Each leg of a walking toy swings on this link, 7° each way about an upright axis, on two 2.5 mm steel pins that enter it by 3.4 mm from seats 24 mm apart. From the lower seat and that axis, the leg's hip block rocks on a level 3.95 mm steel stud 14.5 mm outboard and 8 mm up, its fork leaves 7.2 mm for the link's width and 4.6 mm above and outboard of the stud's axis, and the block's tail, 3.4 mm thick, 5.3 mm high and ending in a 4.4 mm ball, passes back through the axis 16 mm up and rocks 3.7° each way. The link goes in through a slot 7.5 mm wide, a foot 120 mm fore or aft of the stud may carry 5.8 N and so twist the link by 0.7 N m, and 1.2 million are needed a year.

The twist and the small section call for a stiff plastic, so I mould the link in glass-filled nylon. A post 23.8 mm high and 7.1 mm wide turns between the seats with 0.1 mm at each end, and still passes the slot. Its 2.6 mm bores run on the pins.

An arm 5.4 mm thick reaches out to an eye 7 mm wide, whose 3.91 mm bore grips the stud, so all rocking happens in the hip block.

The tail needs a window through the post, 3.7 by 8.2 mm, widened to 4.55 mm in the middle to let the ball through. That leaves a strip on each side, 1.3 mm thick beside the ball's way and 1.7 mm at its ends, where it bends most. The pins react 700 / 20.4 = 34 N, so each end carries 17 N × 4.1 mm. Over 6.2 × 1.7² / 6 that is about 23 MPa. The upper pin, 6.4 mm above the window's middle, also pulls one strip and pushes the other by 34 × 6.4 / 5.4 = 40 N, which adds 4 MPa. The 27 MPa in all is well within this nylon's strength.

The part in CadQuery (millimetres):

```python
"""Carrier. Swings about Z on two pins; Y points outboard, and the lower seat lies at Z = 24."""

import math
import cadquery as cq

DRAFT = 0.7
CORE_DRAFT = 0.6
PRESSED = 0.04
SLIP = 0.1
SLOT_Z = 24
SWING_Y = 33.5
LIFT_Y = 48
LIFT_Z, SHAFT_Z = 32, 40
BALL_D = 4.4
TAIL_D = 3.4
CARRIER_Z, CARRIER_W, CARRIER_Y = (SLOT_Z + SLIP, 47.9), 7.1, (-3.6, 2.6)
PIVOT_D = 2.5
ARM_W, ARM_Z, ARM_EYE, ARM_EYE_R = 5.4, (24.8, 35.6), 7, 4.2  # a carrier's arm, and the width and radius of its eye
STUD_HOLE = 4
STUD_D = STUD_HOLE - 0.05


def tan(angle):
    return math.tan(math.radians(angle))


def carrier_window():
    """The room in which a hip block's tail rocks; its middle lets the ball through."""
    start = CARRIER_Y[1] + 0.2
    depth = start + 2 - CARRIER_Y[0]
    grow = depth * tan(CORE_DRAFT)
    far = cq.Location(cq.Vector(0, 0, depth))

    def room(g):
        return cq.Sketch().rect(TAIL_D + 0.3 + 2 * g, 8.2 + 2 * g).vertices().fillet(0.3 + g).reset()

    def passage(g):
        return cq.Sketch().slot(2.2 - 0.15, BALL_D + 0.15 + 2 * g, 90)

    tail = (
        cq.Workplane("XZ", origin=(0, start, SHAFT_Z - 0.15))
        .placeSketch(room(0), room(grow).moved(far))
        .loft(ruled=True)
    )
    ball = (
        cq.Workplane("XZ", origin=(0, start, SHAFT_Z))
        .placeSketch(passage(0), passage(grow).moved(far))
        .loft(ruled=True)
    )
    return tail, ball


def carrier_bore(mouth, floor, way, wide=0.4):
    """A pin's bore with its lead-in."""
    r = (PIVOT_D + SLIP) / 2
    return (
        cq.Workplane("XZ")
        .polyline([(0, mouth), (r + wide, mouth), (r, mouth + way * wide), (r, floor), (0, floor)])
        .close()
        .revolve(360, (0, 0, 0), (0, 1, 0))
    )


eye = (LIFT_Y - SWING_Y, LIFT_Z)
(y0, y1), (low, high) = CARRIER_Y, CARRIER_Z

upright = (
    cq.Workplane("YZ")
    .polyline([(y0 + 0.8, low), (y1, low), (y1, high), (y0 + 0.8, high), (y0, high - 0.8), (y0, low + 0.8)])
    .close()
    .extrude(CARRIER_W / 2, taper=DRAFT)
)
arm = (
    cq.Workplane("YZ")
    .polyline([(2, ARM_Z[0]), (6, ARM_Z[0]), (eye[0], LIFT_Z - ARM_EYE_R + 0.4), (eye[0], ARM_Z[1]), (2, ARM_Z[1])])
    .close()
    .extrude(ARM_W / 2, taper=DRAFT)
)
boss = cq.Workplane("YZ").pushPoints([eye]).circle(ARM_EYE_R).extrude(ARM_EYE / 2, taper=DRAFT)

# one half, up to the parting at X = 0, with the stud's hole and its lead-in
stud_d = STUD_D - PRESSED
half = (
    upright.union(arm)
    .union(boss)
    .copyWorkplane(cq.Workplane("YZ", origin=(ARM_EYE / 2, 0, 0)))
    .pushPoints([eye])
    .cskHole(stud_d, stud_d + 2 * 0.3, 90)
)
carrier = half.mirror("YZ", union=True)

for tool in carrier_window():
    carrier = carrier.cut(tool)
carrier = carrier.cut(carrier_bore(low, low + 8, 1)).cut(carrier_bore(high, SHAFT_Z + 3, -1))

result = carrier
```
